- The upper half of a fingertip thimble on a measuring glove. Origin on the bore's axis; x to the fingertip, z out of the nail; mm.
- Finger: 18 across in its knit, with room for a foam pad, so the bore's radius is 10.
- Lower shell: meets this part at z 0, from x 3.5 forward, 24 wide. Grooves in its rim lie at y ±10.45, from x 8.25 to 19.75, 1.4 wide and 1.85 deep.
- Lug of the measuring chain: swivels about a line parallel to z at x 13, with its underside at z 14.8. A hollow journal 3.1 across, with a collar 5 across over the lug, stands there, clamped from above by a 2 mm screw that reaches 3.7 below it.
- Behind x 8.8 the lug is 6.4 wide and hangs down to z 11.6. It must swing 15° either way and stop there.
- Load: a 30 N sideways knock on the fingertip's pad, whose face lies at z −16.8.
- 800 a year.

This is a thin shell with a flat seat on its back. An aluminium saddle on the seat carries the swivel and the stops for the swing. Printed in PA12 powder the shell is one piece, with no mould.

The shell is 1.4 mm thick over the 20 mm bore and thins toward its front edge. Two ribs, 0.9 mm wide and 1.6 deep, drop into the lower shell's grooves. They place the two halves and give the glue some area.

The seat lies at z 11.4 and is 15.2 mm wide, and the saddle is bedded on it in epoxy. The saddle is a piece of its own, and its designer is asked for 7075 aluminium from x 5.5 to 15.8, 13.6 mm wide and 2.4 high. A boss 5 mm across rises 1 mm above it to carry the journal, so the lug turns clear of the saddle. The rear of the saddle is cut out down to the seat along the lug's path at 15° to each side, 6.4 wide and up to 3.2 behind the swivel's axis. Its inner corners may have a radius of 1. The cheeks left standing are the stops. Three M2 threads go through the saddle at x 13, one in the boss and two at y ±4.5.

A sideways knock wedges the lug between the edges of the boss and the journal's collar, and lifts the collar with 30 × 31.6 / 5 = 190 N. That tips the journal over its foot, 1.57 mm from the screw's middle: 190 × (2.5 + 1.57) / 1.57 = 490 N on the screw. In a boss of nylon a thread-forming screw's tapered point would leave only about 2.1 of its 3.7 mm as full thread, which would see about 37 MPa in shear. Sintered PA12 bears about 28, so the screw could strip. The journal's foot also presses on the boss with 490 − 190 = 300 N. On its 4.3 mm² that is at least 70 MPa, and nylon yields at about 50, so a longer screw or a nut alone would be no cure. The aluminium yields at about 500.

Two countersunk M2 × 4 screws hold the saddle from the bore, at x 13 and y ±4.5, with their heads sunk under the foam pad. The knock tips it over its edge at y 6.8 and pulls the far screw with only 30 × 28.2 / 11.3 = 75 N. That screw's head bears on 6.4 mm² of the nylon, with 12 MPa. The pockets for the two heads are 4.3 mm across and reach y 6.65. A seat no wider than the saddle would leave only 0.15 mm of nylon beside them, where sintered PA12 needs about 0.7. At 15.2 mm it leaves 0.95.

An M2 × 6 screw in the thread of the aluminium boss clamps the journal from above, and its point ends in a clear hole in the seat. About 2.9 mm of it is full thread in the aluminium, which sees 490 / (π × 2 × 2.9) = 27 MPa in shear and bears about 330. A pull test must still show that this one screw holds.

CAD program (CadQuery, mm):

```python
"""Tip hood."""

import cadquery as cq

LOOSE_CLEAR, SUNK_ROOM = 2.5, 4.3  # an M2 screw and its countersunk head, with 0.25 of play a side in sintered nylon
SWIVEL_X = 13
LUG_END = 15.8
SEAT = (5.5, 15.2)  # its rear end and its width: 0.8 a side wider than the aluminium saddle, for a sound wall beside the screws' heads
SADDLE_SCREW, SUNK_Z = 4.5, 9.8  # the saddle's two screws from the middle, and the wide end of their countersinks
FINGER_TIP = dict(r=10, half=12, nose=38)
TIP_REAR = 3.5
FINGER_END = 24
HOOD_END = 11
HOOD_WALL = 1.4
RIB = (11, 0.9, 1.6)


def finger_room(r, end):
    return (
        cq.Workplane("XY")
        .lineTo(0, r)
        .lineTo(end, r)
        .tangentArcPoint((end + r, 0), relative=False)
        .close()
        .revolve(360, (0, 0), (1, 0))
    )


def hood_ribs(size):
    y = size["r"] + RIB[1] / 2
    return (
        cq.Workplane("XY", origin=(TIP_REAR + 5 + RIB[0] / 2, 0, 0))
        .pushPoints([(0, -y), (0, y)])
        .rect(RIB[0], RIB[1])
        .extrude(-RIB[2])
    )


size = FINGER_TIP

r, half, end = size["r"], size["half"] - 0.6, size["nose"] - HOOD_END
part = (
    cq.Workplane("YZ", origin=(TIP_REAR, 0, 0))
    .ellipse(half, r + HOOD_WALL)
    .workplane(offset=end - 11 - TIP_REAR)
    .ellipse(half - 0.1, r + HOOD_WALL)
    .workplane(offset=11)
    .ellipse(half - 0.6, r + HOOD_WALL - 0.4)
    .loft()
)

# the front edge sweeps back at the sides
front, side = end - half - 1, half + 0.9
part = part.intersect(
    cq.Workplane("XY")
    .moveTo(front - end, -side)
    .lineTo(front, -side)
    .threePointArc((front + side, 0), (front, side))
    .lineTo(front - end, side)
    .close()
    .extrude(2 * r)
)

# a flat seat for the aluminium saddle, which carries the lug and its stops
(rear, wide), seat = SEAT, r + HOOD_WALL
part = part.union(
    cq.Workplane("XY", origin=((rear + LUG_END) / 2, 0, seat + 1))
    .rect(LUG_END - rear, wide)
    .extrude(-r / 2 - 1.5)
    .edges("|Z")
    .fillet(1)
)
# also levels the shell's crown, which rises a little over the seat
part = part.cut(
    cq.Workplane("XY", origin=(end / 2, 0, seat)).rect(end, 2 * half).extrude(2 * r - seat)
)

# the middle hole clears the point of the journal's screw
part = part.cut(
    cq.Workplane("XY", origin=(SWIVEL_X, 0, seat)).circle(LOOSE_CLEAR / 2).extrude(-r / 2)
)
# the saddle's screws come from the bore
for s in (-1, 1):
    part = part.cut(
        cq.Workplane("XZ", origin=(SWIVEL_X, s * SADDLE_SCREW, 0))
        .polyline([
            (0, SUNK_Z - r / 2),
            (SUNK_ROOM / 2, SUNK_Z - r / 2),
            (SUNK_ROOM / 2, SUNK_Z),
            (LOOSE_CLEAR / 2, SUNK_Z + (SUNK_ROOM - LOOSE_CLEAR) / 2),
            (LOOSE_CLEAR / 2, seat),
            (0, seat),
        ])
        .close()
        .revolve(360, (0, 0), (0, 1))
    )

part = part.cut(finger_room(r, FINGER_END)).union(hood_ribs(size))

result = part
```
